A rehabilitation glove bends the thumb with an air bellows on its back. Your piece holds the end of the thumb to that drive.

The drive sits on a cloth strip 23 mm wide, which becomes your piece's back. Datum: the strip's underside below the middle of the drive's end cap, x toward the fingertip. The strip's round end is at x 18; behind x −24 the strip is only 16.5 mm wide. The last stiff saddle before the cap covers x −28 to −20, and your piece should start level with its rear edge. The thumb is about 67 mm round and its tip should stop near x 12.

Suction pulls the strip back toward the wrist with 7.6 N, and your piece passes that to the fingertip. Under pressure, two 1 mm cords tacked to its sides carry 15 N between them. It is worn on bare skin for long sessions. 30,000 a year.

Suction drags the strip toward the wrist, so the pocket needs a closed end for the fingertip to bear on. It must also grip thumbs that differ, without a buckle. A 1 mm stretch knit, die cut and sewn, does both.

A floor under the thumb carries three walls: two sides and an end. Inside it is 21 mm wide, 9.5 mm deep and 40 mm long, from x −28 to 12. Unstretched, the girth with the strip as its back is about 55 mm, 18% under the thumb's 67, so the knit always grips.

The bends are soft, 6 mm at the sides and at the end, with no hard corner against the skin. Each wall turns in under the strip as a seam allowance, 6 mm at the sides and 4 mm at the end. Outside, the pocket is 23 mm wide, so its sides line up with the strip's edges for sewing from x −24 forward. Over the 4 mm behind that, each side stands 3.25 mm outside the narrower strip, which still covers 4.75 mm of the 6 mm allowance to sew through.

The end is closed at its corners too. The floor's front edge is 9 mm wide, and an end wall no wider would leave a gap beside each side wall, from nothing at the floor to about 8.5 mm under the strip. So both edges of each gap are cut wider, from nothing at the floor to 5 mm under the strip, then butted and sewn flat. As sides and end have the same bend, it runs on round the corner. In the seam allowance the extra width tapers off again, so that the knit doesn't bunch there.

The part in FreeCAD (millimetres):

```python
"""Thumb pocket. Stretch knit that grips the digit's last two bones, with an end wall in front of the fingertip.
The floor's underside is z = 0; the brief's datum, the strip's underside, lies at z = 11.5."""

import math
import FreeCAD as App
import Part
from FreeCAD import Vector

Z = Vector(0, 0, 1)
TIP_FOLDS_L = 16
SADDLE_L = 8
POCKET_T = 1
POCKETS = {"finger": (17, 9, 4, 16), "little": (16.5, 7.5, 3, 8), "thumb": (21, 9.5, 4, 12)}
POCKET_R = 6  # as at the end, so that the walls meet round the front corners
POCKET_END_R = 6
SEAM = 6
END_SEAM = 4


def sleeve_pattern(wide, deep, start, end, closed=False):
    """A floor under the finger, whose walls rise to the strip and turn in under it as seam allowances."""
    flat = wide / 2 - POCKET_R
    walls = {0: (POCKET_R, SEAM), 2: (POCKET_R, SEAM)}
    if closed:
        walls[1] = (POCKET_END_R, END_SEAM)
    corners = [Vector(start, -flat, 0), Vector(end, -flat, 0), Vector(end, flat, 0), Vector(start, flat, 0)]
    return corners, {edge: [(r, deep - r - POCKET_T), (POCKET_T, seam)] for edge, (r, seam) in walls.items()}


def pocket_pattern(kind):
    wide, deep, behind, beyond = POCKETS[kind]
    return sleeve_pattern(wide, deep, -SADDLE_L - TIP_FOLDS_L - behind, beyond - POCKET_END_R, closed=True)


def wall_section(root, out, runs, thick):
    """A wall's section, from its root on the floor's edge up to the seam allowance."""
    (r, rise), (fold, seam) = runs
    low = r + thick
    high = low + rise
    turn = r - fold

    def at(u, z):
        return root + out * u + Z * z

    def line(p, q):
        return Part.LineSegment(at(*p), at(*q)).toShape()

    def arc(u, z, radius, first, last):
        points = []
        for angle in (first, (first + last) / 2, last):
            a = math.radians(angle)
            points.append(at(u + radius * math.cos(a), z + radius * math.sin(a)))
        return Part.Arc(*points).toShape()

    return Part.Face(Part.Wire([
        arc(0, low, r + thick, -90, 0),
        line((r + thick, low), (r + thick, high)),
        arc(turn, high, fold + thick, 0, 90),
        line((turn, high + fold + thick), (turn - seam, high + fold + thick)),
        line((turn - seam, high + fold + thick), (turn - seam, high + fold)),
        line((turn - seam, high + fold), (turn, high + fold)),
        arc(turn, high, fold, 90, 0),
        line((r, high), (r, low)),
        arc(0, low, r, 0, -90),
        line((0, thick), (0, 0)),
    ]))


kind = "thumb"
thick = POCKET_T

corners, flaps = pocket_pattern(kind)
floor = Part.Face(Part.makePolygon(corners + corners[:1])).extrude(Z * thick)

walls = []
for edge, runs in flaps.items():
    a, b = corners[edge], corners[(edge + 1) % len(corners)]
    out = (b - a).cross(Z).normalize()
    walls.append(wall_section(a, out, runs, thick).extrude(b - a))

# Front corners: side and end walls are cut wider, butted and sewn flat. Each is the end wall's section, swung round to the side wall.
for corner in corners[1:3]:
    section = wall_section(corner, Vector(1, 0, 0), flaps[1], thick)
    walls.append(section.revolve(corner, Z * corner.y, 90))

result = floor.fuse(walls).removeSplitter()
Part.show(result)
```
